- Closes the underside of a spraying drone's body against spray and washing; carries no flight loads.
- Datum: body centre at the height of the arm axes; y rear, z up.
- Cover above meets it at z = 0. Its twelve sides stand 157, 161, 157 and 150 mm out, facing 0°, 25°, 60° and 90°, mirrored in both axes.
- Six arm boots, every 60° from x, with a groove 46.4 mm across and 3 mm wide.
- Frame plate: underside at z = −26; M3 posts at (±138, ±40).
- Leg seats bolt directly to that plate within x 93–127, y 55–107.5, at all four corners.
- Front camera: 104 × 36 mm, centred at z = −22; two M3 screws 44 mm apart at z = −16, with its lead between them.
- Hose manifold reaches z = −59.5 at y = 93; hands need access to it.
- Six leads or hoses leave through 12 mm grommets; two aerials need 6 mm holes.
- Sun, −10 to 45 °C. 2,000 a year.

ASA stands sunlight, and 2,000 a year pays for a mould. The wall is 2.2 mm, with sides drafted 2.2° and the belly 6° so that a two-plate mould opens straight.

A 4 mm tongue rises inside the upper cover's rim, so water runs off outwards. Half-round notches hold the boots. Above z = 0 they run straight up, 46.6 mm wide, since a full circle would undercut the tongue's ends by 0.35 mm, which a mould that opens straight can't release. Four windows let the leg seats touch the frame plate, which keeps landing loads out of the plastic. In the 44 mm deep floor, 18 mm under the plate, each window would leave some 13 cm² round its leg and let spray and wash water in. So round each leg the floor steps up to 0.2 mm under the plate, behind 2.2 mm walls drafted 1°, and the window opens there. The step is open to the outside of the shell, which keeps the wall even at the corner. Once the leg seat is bolted on, neutral silicone must fill the gap of 1.5 to 3.4 mm all round it, up against the plate. At its outer corner the window reaches 1.1 mm past the plate's edge, and there the silicone must bridge that slit too.

The depth varies with what lies behind it. The sides are shallow, a 44 mm apron backs the camera, and a belly goes down to 64 mm for the manifold. Two openings of 70 × 96 mm in the belly give access. They sit in a recess for a flush hatch, with four bosses for heat-set inserts.

The grommet, camera and aerial holes face sideways. I drill them in a jig, which avoids slides in the mould.

CAD program (CadQuery, mm):

```python
"""Lower shell."""

import math
import cadquery as cq

ARM_Z = 520                                # arm axes over the floor
AZIMUTHS = (240, 300, 0, 60, 120, 180)
DRAFT = 1
PLATE_T = 3
LOWER_PLATE_T = 3.04
SADDLE_H = 23
POSTS = [(138, 40), (138, -40), (-138, 40), (-138, -40), (0, -112), (0, 112)]
WALL, SHELL_DRAFT = 2.2, 2.2
LAP = 4
SHELL_SIDES = [(0, 157), (25, 161), (60, 157), (90, 150)]   # direction and distance of each side of one quarter
SIDE_DEPTH, APRON_DEPTH, APRON_W = SADDLE_H + LOWER_PLATE_T + WALL, 44, 256
BELLY = (114, 284, 64)
BELLY_PLATE, BELLY_OPENING = (90, 250), (70, 96, 62)   # a flush hatch; width, length and middle of the two openings under it
BELLY_SCREWS = [(x, y) for x in (-30, 30) for y in (-118, 118)]
BOOT_GROOVE = 46.4
BOOT_R = 155.6
CAMERA_Z = 498
CAMERA_SCREW = 22
GROMMET_Z = 466
GROMMETS = [(-1, -92), (-1, -72), (1, 92), (1, 52), (1, 72)]   # side, y: battery leads and feed hose, then two thin leads
AERIALS, LEAD_Z = (-20, 20), 508           # holes for the aerials and the antenna's lead
SEAT_WINDOW = [(91.5, 53.5), (129.5, 53.5), (129.5, 94), (127, 99.5), (114.5, 109), (91.5, 109)]   # in the lower shell
LEG_BAY = [(90, 52), (200, 52), (200, 200), (90, 200)]   # round each leg the floor steps up to the plate, and the window opens there


def sin(a):
    return math.sin(math.radians(a))


def cos(a):
    return math.cos(math.radians(a))


def tan(a):
    return math.tan(math.radians(a))


def polar(azimuth, r, t=0):
    return r * cos(azimuth) - t * sin(azimuth), r * sin(azimuth) + t * cos(azimuth)


def profile(points, r, grow=0):
    """A closed outline with corners of radius r, drawn out by grow."""
    wire = cq.Wire.makePolygon([cq.Vector(x, y, 0) for x, y in points], close=True)
    wire = wire.fillet2D(r, wire.Vertices())
    return wire.offset2D(grow, "intersection")[0] if grow else wire


def rounded(w, h, r):
    return profile([(-w / 2, -h / 2), (w / 2, -h / 2), (w / 2, h / 2), (-w / 2, h / 2)], r)


def drafted(outline, z, height, taper):
    """A solid from the outline at z, narrowing by taper towards z + height."""
    end = outline.offset2D(-abs(height) * tan(taper), "intersection")[0]
    sections = [outline.translate(cq.Vector(0, 0, z)), end.translate(cq.Vector(0, 0, z + height))]
    return cq.Workplane(obj=cq.Solid.makeLoft(sections, True))


NOSE_Y = -(SHELL_SIDES[-1][1] - (ARM_Z - CAMERA_Z) * tan(SHELL_DRAFT))
BELLY_DRAFT = 6
BELLY_X = BELLY[0] / 2 - (ARM_Z - SIDE_DEPTH - GROMMET_Z) * tan(BELLY_DRAFT)
LEAD_AZIMUTH, LEAD_R = SHELL_SIDES[1][0], SHELL_SIDES[1][1] - (ARM_Z - LEAD_Z) * tan(SHELL_DRAFT)
BELLY_SEAT = PLATE_T - BELLY[2]
REAR_Y = SHELL_SIDES[-1][1] - (ARM_Z - LEAD_Z) * tan(SHELL_DRAFT)


def shell_plan(inset, r):
    """The twelve-sided plan of the body."""
    sides = sorted({((s * a + turn) % 360, d - inset) for a, d in SHELL_SIDES for s in (1, -1) for turn in (0, 180)})
    corners = [((p * sin(b) - q * sin(a)) / sin(b - a), (q * cos(a) - p * cos(b)) / sin(b - a)) for (a, p), (b, q) in zip(sides, sides[1:] + sides[:1])]
    return profile(corners, r)


def tub_form(inset):
    """Outside or inside of the lower shell: shallow sides, an apron between them from front to rear, cut away round the legs, and the belly."""
    form = drafted(shell_plan(inset, 8 - inset), 0, inset - APRON_DEPTH, SHELL_DRAFT)
    form = form.faces("<Z").edges().fillet(3 - inset)

    step = [(APRON_W / 2, -SIDE_DEPTH), (APRON_W / 2 - 1.5, -70), (200, -70), (200, -SIDE_DEPTH)]
    outline = profile(step, 1, inset).rotate(cq.Vector(0, 0, 0), cq.Vector(1, 0, 0), 90)
    sides = cq.Workplane("XZ").add(outline).toPending().extrude(200, both=True)
    form = form.cut(sides.mirror("YZ", union=True))

    # the raised floor stays 0.2 clear of the plate
    bay = drafted(profile(LEG_BAY, 3, inset), inset - SIDE_DEPTH - 0.2, -20, -DRAFT)
    form = form.cut(bay.mirror("YZ", union=True).mirror("XZ", union=True))

    shrink = inset / cos(BELLY_DRAFT)
    belly = rounded(BELLY[0] - 2 * shrink, BELLY[1] - 2 * shrink, 10 - shrink)
    form = form.union(drafted(belly, -SIDE_DEPTH, SIDE_DEPTH - BELLY[2] + inset, BELLY_DRAFT))
    form = form.faces("<Z").edges().fillet(3 - inset)

    rebate = rounded(*(size + 0.6 + 2 * inset for size in BELLY_PLATE), 6.3 + inset)
    return form.cut(drafted(rebate, BELLY_SEAT + inset, -2 * PLATE_T, -2))


def shell_holes():
    """Place on the surface, outward direction and diameter of the holes that are drilled in the lower shell."""
    holes = [((s * BELLY_X, y, GROMMET_Z - ARM_Z), (s * cos(BELLY_DRAFT), 0, -sin(BELLY_DRAFT)), 12) for s, y in GROMMETS]
    holes += [((*polar(LEAD_AZIMUTH, LEAD_R), LEAD_Z - ARM_Z), (*polar(LEAD_AZIMUTH, cos(SHELL_DRAFT)), -sin(SHELL_DRAFT)), 12)]
    holes += [
        ((x, NOSE_Y - 6 * sin(SHELL_DRAFT), CAMERA_Z - ARM_Z + 6 * cos(SHELL_DRAFT)), (0, -cos(SHELL_DRAFT), -sin(SHELL_DRAFT)), d)
        for x, d in ((-CAMERA_SCREW, 3.4), (0, 7), (CAMERA_SCREW, 3.4))
    ]
    holes += [((x, REAR_Y, LEAD_Z - ARM_Z), (0, cos(SHELL_DRAFT), -sin(SHELL_DRAFT)), 6) for x in AERIALS]
    return holes + [((0, 0, BELLY_SEAT + WALL), (0, 0, 1), 7)]   # takes the sprue away


tongue = drafted(shell_plan(WALL / 2, 8 - WALL / 2), 0, LAP, DRAFT).cut(
    drafted(shell_plan(WALL, 8 - WALL), 0, LAP, -0.6)
)
shell = tub_form(0).cut(tub_form(WALL)).union(tongue)

# straight above z = 0, so that the tongue's ends leave the mould
notch = (
    cq.Workplane("YZ", origin=(BOOT_R - 8, 0, 0))
    .circle(BOOT_GROOVE / 2)
    .extrude(16)
    .union(
        cq.Workplane("XY", origin=(BOOT_R, 0, 0))
        .box(16, BOOT_GROOVE + 0.2, LAP + 1, centered=(True, True, False))
    )
)
for azimuth in AZIMUTHS:
    shell = shell.cut(notch.rotate((0, 0, 0), (0, 0, 1), azimuth))

window = drafted(profile(SEAT_WINDOW, 3), WALL + 0.5 - SIDE_DEPTH, -20, -0.6)
shell = shell.cut(window.mirror("YZ", union=True).mirror("XZ", union=True))

shell = shell.cut(
    cq.Workplane("XY", origin=(0, 0, -SIDE_DEPTH)).pushPoints(POSTS[:4]).circle(3.4 / 2).extrude(WALL)
)

width, length, middle = BELLY_OPENING
opening = drafted(rounded(width, length, 6), BELLY_SEAT, WALL, -DRAFT)
for s in (1, -1):
    shell = shell.cut(opening.translate((0, s * middle, 0)))

for x, y in BELLY_SCREWS:   # bosses for heat-set inserts
    foot = cq.Vector(x, y, BELLY_SEAT)
    shell = shell.union(cq.Workplane(obj=cq.Solid.makeCone(4.1, 3.9, 8, foot)))
    shell = shell.cut(cq.Workplane(obj=cq.Solid.makeCone(2, 1.93, 6.5, foot)))

for point, outward, d in shell_holes():
    start, direction = cq.Vector(*point) + cq.Vector(*outward), cq.Vector(*outward) * -1
    shell = shell.cut(cq.Workplane(obj=cq.Solid.makeCylinder(d / 2, WALL + 2, start, direction)))

result = shell
```
